Two horizontal deck plates in a mobile robot's base, each 6 mm thick with 6.6 mm holes, must stand 100 mm apart, face to face, and this part holds them at one of four places: 112 mm to either side of the middle, 102 mm ahead of it and 66 mm behind. The upper plate with its computer and boards weighs under 5 kg and feels only gentle braking and floor joints, but it must come off for service, while the lower plate stays in place with other units close by, so there is little room to grip the part with a spanner. At 800 a year it should need very little work.

Each place carries little more than 12 N, so strength settles nothing here; quick machining and a firm seat do. Bright free-cutting steel bar of 16 mm is used at its own diameter, faced to 100 mm and tapped M6 at both ends, then blackened. After the 0.5 mm chamfers a seat 15 mm across remains, well beyond the plates' 6.6 mm holes.

The threads are 16 mm deep. An M6 x 16 screw through a 6 mm plate uses 10 mm of that, so it never bottoms.

A round bar would turn with its screw. Flats would need milling and room for a spanner, so a 4 mm hole is drilled across the middle instead: a pin through it holds the pillar while either screw is turned. At 50 mm from each end it stays well clear of the threads.

The model, in build123d:

```python
"""Top pillar."""

from build123d import *

UP = (Align.CENTER, Align.CENTER, Align.MIN)
DOWN = (Align.CENTER, Align.CENTER, Align.MAX)
PITCH = {3: 0.5, 4: 0.7, 5: 0.8, 6: 1}
LEAD_IN = 0.5
POST_D = 18
TOMMY_D = 4
PILLAR_D, PILLAR_THREAD = 16, 16
TOP_PILLAR_L = 100


def bores(places, diameter, length=10):
    """Round holes through a wall of the part that is being built."""
    with Locations(*places):
        Cylinder(diameter / 2, length, mode=Mode.SUBTRACT)


def tapped(size, depth):
    """A blind thread at the present places, with its core hole three pitches deeper."""
    Cylinder(size / 2, depth, align=DOWN, mode=Mode.SUBTRACT)
    Cylinder((size - PITCH[size]) / 2, depth + 3 * PITCH[size], align=DOWN, mode=Mode.SUBTRACT)


def tapped_ends(low, high):
    """Both threads of the pillar, and the cross hole between them."""
    with Locations((0, 0, high), Location((0, 0, low), (180, 0, 0))):
        tapped(6, PILLAR_THREAD)
    bores([Location((0, 0, (low + high) / 2), (0, 90, 0))], TOMMY_D, 2 * POST_D)


length = TOP_PILLAR_L

with BuildPart() as bar:
    Cylinder(PILLAR_D / 2, length, align=UP)
    chamfer(bar.edges().filter_by(GeomType.CIRCLE), LEAD_IN)
    tapped_ends(0, length)

result = bar.part
```
